This part holds the air, water and drain connections low on the rear of a wet grinding machine. Datum: the left of two M5 threads in a frame rail; x runs right and y up, seen from behind.

- Fixing: M5 threads at (0, 0) and (340, 0). The rail is a square tube that runs from y = -25 to 25.
- It carries seven bulkhead unions for 8 mm tube. Each has a 16 mm threaded neck 14 mm long, a 21 mm hexagon outside, and a ring nut 19.5 mm across and 4 mm thick inside.
- Every union must take a spanner with its neighbours in place.
- The notch in the outer panel leaves x = -32 to 366 and y = -25 to 105.
- Water drips here, and hoses are changed on site.
- 20 a year.

The unions need a flat, rustproof plate above the rail, so this is 3 mm stainless 304, laser-cut with every hole in one pass. There is nothing to fold and no coat for spanners to chip. Sheet and ring nut together take 7 mm of the 14 mm neck.

The plate is 390 x 125 mm with 4 mm corners and stays inside the notch. Two 5.5 mm holes match the rail's threads. The seven 16.2 mm holes stand in a row 70 mm above them, which is 45 mm above the rail's top edge, so the ring nuts clear the tube by 35 mm. At 50 mm pitch about 26 mm remains between the corners of neighbouring hexagons, enough for an open spanner.

The model, in build123d:

```python
"""Port plate. The brief's datum, the left M5 thread, is at x = -5, y = 135 here; the back, z = 0, lies on the rail."""

from build123d import *

def grid(xs, ys):
    return [(x, y) for x in xs for y in ys]


CLEAR = {3: 3.4, 4: 4.5, 5: 5.5, 6: 6.6, 8: 9, 10: 11}
MIDDLE = [(0, 0)]
SKIRT = 110
TUBE = 50
FOOT_RING = SKIRT + TUBE
PORT_SCREWS = (-5, 335)
PORT_SHEET = 3
PORTS = [(u, 205) for u in range(30, 331, 50)]
TURN_TO = {"z": (0, 0, 0), "-z": (180, 0, 0), "y": (-90, 0, 0), "-y": (90, 0, 0), "x": (0, 90, 0), "-x": (0, -90, 0)}


def point(across, level, axis):
    a, b = across
    return {"x": (level, a, b), "y": (a, level, b), "z": (a, b, level)}[axis[-1]]


def spots(points, level, axis):
    """Places at that level whose own z looks along the axis."""
    return [Location(point(p, level, axis), TURN_TO[axis]) for p in points]


def rods(d, span, points=MIDDLE, axis="z", mode=Mode.ADD):
    with Locations(spots(points, sum(span) / 2, axis)):
        Cylinder(d / 2, abs(span[1] - span[0]), mode=mode)


def holes(d, span, points=MIDDLE, axis="z"):
    rods(d, span, points, axis, Mode.SUBTRACT)


def slab(size, z, points=MIDDLE, radius=0, mode=Mode.ADD):
    with BuildSketch(Plane.XY.offset(min(z))) as sketch:
        with Locations(points):
            RectangleRounded(*size, radius) if radius else Rectangle(*size)
    extrude(sketch.sketch, abs(z[1] - z[0]), mode=mode)


with BuildPart() as plate:
    slab((390, 125), (0, PORT_SHEET), [(165, SKIRT + 65)], 4)
    holes(16.2, (0, PORT_SHEET), PORTS)
    holes(CLEAR[5], (0, PORT_SHEET), grid(PORT_SCREWS, [FOOT_RING - TUBE / 2]))

result = plate.part
```
